The rear of a robot arm's joint is closed by a plastic cap, and this seal keeps dust and splashing water from the electronics inside; the aim is IP54. The housing is a 122 mm cylinder with a 4 mm wall, and its rim is cut at 10° to square. The cap has the same outline with a wall of 2.5 mm. When its screws are home, hard stops leave 1.35 mm between the two rims. The cap comes off for service, so the seal must recover and be cheap to renew. It may not show outside the barrel. Two joints in each of 200 arms use it, 400 a year.

A cap held by a few light screws can't squeeze solid rubber evenly, so the seal is soft foam, laser cut from 2 mm sheet. That needs no mould or die for 400 a year.

Hard stops set the gap at 1.35 mm, which compresses the foam by 0.65 mm, about a third. Overtightening can't crush it further.

A cylinder cut at 10° has an elliptical rim, longer by 1 / cos 10° = 1.015. The ring is therefore an ellipse, 122.9 x 121 mm outside and 115.8 x 114 mm inside. A round ring would sit about 1 mm off the rim at the long ends. Its inner edge follows the housing's bore. The outer edge stays 0.5 mm inside the barrel, so the foam doesn't show.

The model, in build123d:

```python
"""Shoulder cap gasket."""

import math
from dataclasses import dataclass
from functools import cache
from build123d import *

CAP_SLANT = 10
CAP_WALL = 2.5
GASKET_T = 2
SEAT_L = 12
BAND_T = 2
GLUE_GAP = 0.05
DOWEL_GRIP = 0.02
SPIGOT_FIT = 0.02
REGISTER_STEP = 1
SHIM_T = 0.5
WEB_Z = -7
WAVE_HUB = 9
SPRING_T = 1.5
RETAINER_T = 1.2
GEAR_DOWEL_IN = 6
BRAKE_H = 13
RING_BASE = 4.5
POST_L = 22
BOARD_T = 1.6
READER_GAP = 3
CAP_POST_L = 6
MOTOR_LEAD_ANGLE = 160
WINDING_LEAD_ANGLE = 203
BRAKE_LEAD_ANGLE = 228
READER_LEAD_ANGLE = 322
MOTOR_HOLE = 13


@dataclass(frozen=True)
class Coupling:
    """Where two links plug together: a spigot in a socket, a dowel, radial screws and a band over them."""

    name: str
    outside: float
    spigot: float
    screws: int
    screw: int
    screw_l: int
    dowel: int
    dowel_l: int

    seat = property(lambda c: c.outside - 2 * BAND_T)
    plug = property(lambda c: c.spigot - SPIGOT_FIT)
    dowel_hole = property(lambda c: c.dowel - DOWEL_GRIP if c.dowel > 2 else c.dowel + GLUE_GAP)  # the smallest is bonded in
    dowel_r = property(lambda c: (c.seat + c.spigot) / 4)
    angles = property(lambda c: [(k + 0.5) * 360 / c.screws for k in range(c.screws)])


LARGE = Coupling("Large", 114, 100, 20, 4, 12, 3, 8)


@dataclass(frozen=True)
class Family:
    """Bearings, brake, encoders and boards that joints of like size share"""

    name: str
    output: Coupling
    bearing: tuple  # rotor bearing: bore, outside, width
    bearing_no: int
    seal: tuple  # rotor seal: bore, outside, width
    stator: float
    rotor: tuple  # bore, outside
    end_turn: float
    shaft_bore: float
    shaft_shoulder: float
    flat: float
    circlip: tuple  # DIN 471: groove, outside, thickness
    disc_t: float
    tube: tuple  # outside, bore
    tube_seal: float
    tube_bearing: tuple  # bore, outside, width
    brake: tuple  # body, bolt circle
    post_r: float
    board: tuple  # outside, hole
    phase_d: float
    channel: float

    journal = property(lambda f: f.bearing[0] + 0.01)  # k5
    shaft_end = property(lambda f: f.bearing[0] - 1)
    flat_r = property(lambda f: f.shaft_end / 2 - f.flat)
    retainer = property(lambda f: (f.bearing[1] - 3.5, f.bearing[1] + 1.5, RETAINER_T))
    tube_thread = property(lambda f: f.tube[0] - 1)  # pitch 1
    reader_r = property(lambda f: f.tube[0] / 2 + 13)
    motor_hole = property(lambda f: polar((f.stator - 2 - MOTOR_HOLE) / 2 - 0.5, -MOTOR_LEAD_ANGLE))
    spread = property(lambda f: f.board[0] / 75)
    notches = property(lambda f: {0: 13, MOTOR_LEAD_ANGLE: round(4 * f.phase_d + 4), WINDING_LEAD_ANGLE: 5, BRAKE_LEAD_ANGLE: 6, READER_LEAD_ANGLE: 6})


ARM = Family("Arm", LARGE, (25, 37, 7), 6805, (28, 35, 4), 85, (36, 52), 4, 19, 28, 0.7, (22.9, 29, 1.2), 3, (17, 13), 35, (15, 21, 4), (70, 77), 47, (102, 26), 2.2, 9)


@dataclass(frozen=True)
class JointSize:
    """One size of joint. z runs from the housing's front face to the cap, and the side port points along x."""

    name: str
    family: Family
    barrel: float
    wall: float
    port: Coupling
    port_z: float
    rim_z: float
    blend: float
    gear: int  # strain-wave size
    ratio: int
    roller: tuple  # crossed-roller bearing: bore, outside, width
    roller_z: float
    hub_shoulder: float
    roller_lip: float
    cup: tuple  # flexspline: outside, length
    boss: tuple  # its boss: outside, thickness, bore, bolt circle
    boss_screws: tuple  # count, size, length
    spline: tuple  # circular spline: outside, width, bolt circle
    gear_screws: tuple  # count, size, length
    gear_dowel_l: int
    wave_w: float
    stack: float
    channel_x: float
    slot_z: float
    web_z: float = WEB_Z  # the floor of the output flange's recess

    reach = property(lambda j: j.barrel / 2 + SEAT_L + 1)
    roller_end = property(lambda j: j.roller_z + j.roller[2])
    clamp_z = property(lambda j: j.roller_end + SHIM_T)
    register = property(lambda j: j.spline[0] + REGISTER_STEP)
    cup_z = property(lambda j: j.roller_end + j.family.disc_t)
    nose_z = property(lambda j: j.cup_z + 2.5)
    gear_z = property(lambda j: j.cup_z + j.cup[1])
    spline_z = property(lambda j: j.gear_z - j.spline[1])
    shield_z = property(lambda j: j.gear_z + j.family.seal[2])
    front_bearing_z = property(lambda j: j.shield_z + 1)
    retainer_z = property(lambda j: j.front_bearing_z + j.family.bearing[2])
    stack_z = property(lambda j: j.retainer_z + 3)
    wall_z = property(lambda j: j.stack_z + j.stack + j.family.end_turn + 1)
    spring_z = property(lambda j: j.wall_z + j.family.bearing[2])
    back_z = property(lambda j: j.spring_z + SPRING_T)
    ring_z = property(lambda j: j.back_z + BRAKE_H + 0.5)
    output_ring_z = property(lambda j: j.ring_z + RING_BASE + 0.5)
    reader_z = property(lambda j: j.back_z + POST_L)
    board_z = property(lambda j: j.reader_z + BOARD_T + READER_GAP)
    cap_seat_z = property(lambda j: j.board_z + BOARD_T + CAP_POST_L + CAP_WALL)
    top_z = property(lambda j: j.cap_seat_z + 1.8)
    cam_z = property(lambda j: j.gear_z - 1 - j.wave_w)
    wave_z = property(lambda j: j.cam_z - WAVE_HUB)
    gear_grip = property(lambda j: 1.7 * j.gear_screws[1] + 0.4)
    gear_head_z = property(lambda j: j.clamp_z - j.gear_grip + j.gear_screws[2])
    dowel_depth = property(lambda j: j.spline_z - GEAR_DOWEL_IN + j.gear_dowel_l + 1 - j.shield_z)
    rim = property(lambda j: Pos(0, 0, j.rim_z) * Rot(0, -CAP_SLANT, 0))
    board = property(lambda j: Pos(0, 0, j.board_z + BOARD_T) * FLIP)


SHOULDER = JointSize("Shoulder", ARM, 122, 4, LARGE, 66, 130.5, 6, 32, 120, (60, 90, 13), 5, 68, 80, (82, 44), (52, 5, 26, 38), (8, 8, 20), (110, 20, 100), (12, 5, 70), 35, 12.5, 26, 51.5, 71, -11)
FLIP = Rot(180, 0, 0)


def polar(r, angle):
    return r * math.cos(math.radians(angle)), r * math.sin(math.radians(angle))


@cache
def make_cap_gasket(j):
    stretch = 1 / math.cos(math.radians(CAP_SLANT))
    with BuildPart() as gasket:
        with BuildSketch():
            for r, mode in ((j.barrel / 2 - 0.5, Mode.ADD), (j.barrel / 2 - j.wall, Mode.SUBTRACT)):
                Ellipse(r * stretch, r, mode=mode)
        extrude(amount=GASKET_T)
    return gasket.part


result = make_cap_gasket(SHOULDER)
```
